The blind end of a long hand-turned rod needs a bearing, deep inside a steel plate.
- Seat: 14.00 mm reamed hole with a flat floor, 8.2 mm deep. Its mouth lies 143 mm inside the plate, at the bottom of a 15.5 mm bore, so the bearing is fitted blind.
- Rod: hardened journal of 5.92 mm with a square end, reaching 7.5 mm into the seat from the mouth. Its 10.2 mm shoulder has a 0.4 mm chamfer and stops 0.4 mm or less outside the bearing. Behind it a 15 mm shank lies in the 15.5 mm bore, so the journal is entered blind too.
- Load: 0.8 kN across and 0.8 kN along the rod, towards the floor, at the full hand torque of 5 Nm.
- A few slow turns at each job change. Greased at assembly, up to 120 °C.
- 40 a year.

Fitting it unseen at the bottom of a long bore decides the outside. The first 1.6 mm widen from 12.2 mm to the full size, so the nose finds the hole before the press fit starts. The rest is 14.03 mm, an interference of 0.03.

At 8 mm long it bottoms on the flat floor and fills the seat, so the thrust goes straight into the plate and not through the press fit. The bore is 6 mm. Even if it closes by the full 0.03, the journal keeps 0.05 mm of play.

The bore's edge on the rod's side has a chamfer of 0.5 mm at 45°. The shank can lie 0.25 mm off centre and the journal has 0.04 mm a side at most, so at a plain edge its square end would land on the bush's face and have to be felt into the hole. The chamfer's 7 mm mouth takes in a journal up to 0.5 mm off centre, which leaves room for a rod held a little askew.

The chamfer leaves the journal 6.8 mm of bore, so the cross load gives 800 / (6 × 6.8) = 20 N/mm². The rod's shoulder bears on about 31 mm² of the front face, or 26 N/mm². Tin bronze CuSn12 carries both at a few slow turns and is kind to a hardened journal when grease runs short. It is turned complete from bar.

The part in build123d (millimetres):

```python
"""Inner rod bush."""

from math import radians, tan
from build123d import *

TOP = (0, 1, 0)
BOTTOM = (0, -1, 0)
FAR = (1, 0, 0)
THREADS = {"M4": (4, 0.7, 3.3), "M5": (5, 0.8, 4.2), "M6": (6, 1, 5), "M8": (8, 1.25, 6.8), "M8x1": (8, 1, 7),
           "M10": (10, 1.5, 8.5), "M12": (12, 1.75, 10.2), "M16": (16, 2, 14), "M20x1.5": (20, 1.5, 18.5),
           "M30x1.5": (30, 1.5, 28.5), "R1/8": (9.73, 0.907, 8.8), "R1/4": (13.16, 1.337, 11.8), "R3/8": (16.66, 1.337, 15)}


class Turned:
    """Steps are (diameter, z of the end); cones also give their last diameter."""

    def __init__(self, outside, inside=(), grooves=(), sharp=()):
        self.outside, self.inside, self.grooves, self.sharp = outside, inside, grooves, sharp


TIGHT = 0.03
EDGE = 0.4
ROOT = 0.5
# Its nose finds the seat, and the chamfer at its mouth takes in the journal
INNER_ROD_BUSH = Turned([(12.2, 1.6, 14 + TIGHT), (14 + TIGHT, 8)], [(6, 7.5), (6, 8, 7)])
DOWN = (Align.CENTER, Align.CENTER, Align.MAX)


def contour(steps):
    """Radius and z along a row of steps."""
    points, z = [], 0
    for d, end, *cone in steps:
        points += [(d / 2, z), ((cone[0] if cone else d) / 2, end)]
        z = end
    return list(dict.fromkeys(points))


def half_section(piece):
    """A turned piece as (radius, z, is a root). Square edges are chamfered and roots rounded, except those marked sharp,
    those at a radius of 3 or less (as in this bore) and those beside a face of 0.9 or less."""
    points = contour(piece.outside) + contour(piece.inside or [(0, piece.outside[-1][1])])[::-1]
    section = []
    for before, point, after in zip(points[-1:] + points, points, points[1:] + points[:1]):
        back, ahead = Vector(before) - point, Vector(after) - point
        eased = point[0] > 3 and point[1] not in piece.sharp and min(back.length, ahead.length) > 0.9
        turn = ahead.normalized().cross(back.normalized()).Z * eased
        if turn > 0.999:
            section += [(p.X, p.Y, False) for p in (way.normalized() * EDGE + point for way in (back, ahead))]
        else:
            section.append((*point, turn < -0.999))
    return section


def facing(point, side):
    """A place whose z points to that side and whose y points up, where it can."""
    across = FAR if side in (TOP, BOTTOM) else Vector(TOP).cross(Vector(side))
    return Plane(point, across, side).location


def drill(rows):
    """Cuts holes into the piece that is being built."""
    for hole in rows:
        with Locations(*[facing(point, hole.side) for point in hole.places]):
            Cylinder(hole.d / 2, hole.depth, align=DOWN, mode=Mode.SUBTRACT)
            if not hole.flat:
                with Locations((0, 0, -hole.depth)):
                    Cone(0, hole.d / 2, hole.d / 2 * tan(radians(20)), align=DOWN, mode=Mode.SUBTRACT)
            if hole.thread:
                Cylinder(THREADS[hole.thread][0] / 2, hole.tapped, align=DOWN, mode=Mode.SUBTRACT)
            if hole.cbore:
                Cylinder(hole.cbore[0] / 2, hole.cbore[1], align=DOWN, mode=Mode.SUBTRACT)
            if hole.csink:
                Cone(0, hole.csink / 2, hole.csink / 2, align=DOWN, mode=Mode.SUBTRACT)


def slot(rows):
    """Cuts slots and pockets into the piece that is being built."""
    for row in rows:
        for start, end in row.runs:
            run = Vector(end) - start
            with BuildSketch(Plane(run / 2 + start, run, row.side)) as pocket:
                RectangleRounded(run.length, row.width, row.radius)
            extrude(pocket.sketch, -row.depth, mode=Mode.SUBTRACT)


piece = INNER_ROD_BUSH
holes = ()
slots = ()

section = half_section(piece)
with BuildPart() as part:
    with BuildSketch(Plane.XZ) as profile:
        Polygon(*[(r, z) for r, z, _ in section], align=None)
        for r, z, root in section:
            if root:
                fillet(profile.vertices().sort_by_distance((r, z))[0], ROOT)
        for d, z, width in piece.grooves:
            with Locations((d / 2, z)):
                Rectangle(d, width, align=Align.MIN, mode=Mode.SUBTRACT)
    revolve(axis=Axis.Z)
    slot(slots)
    drill(holes)

result = part.part
```
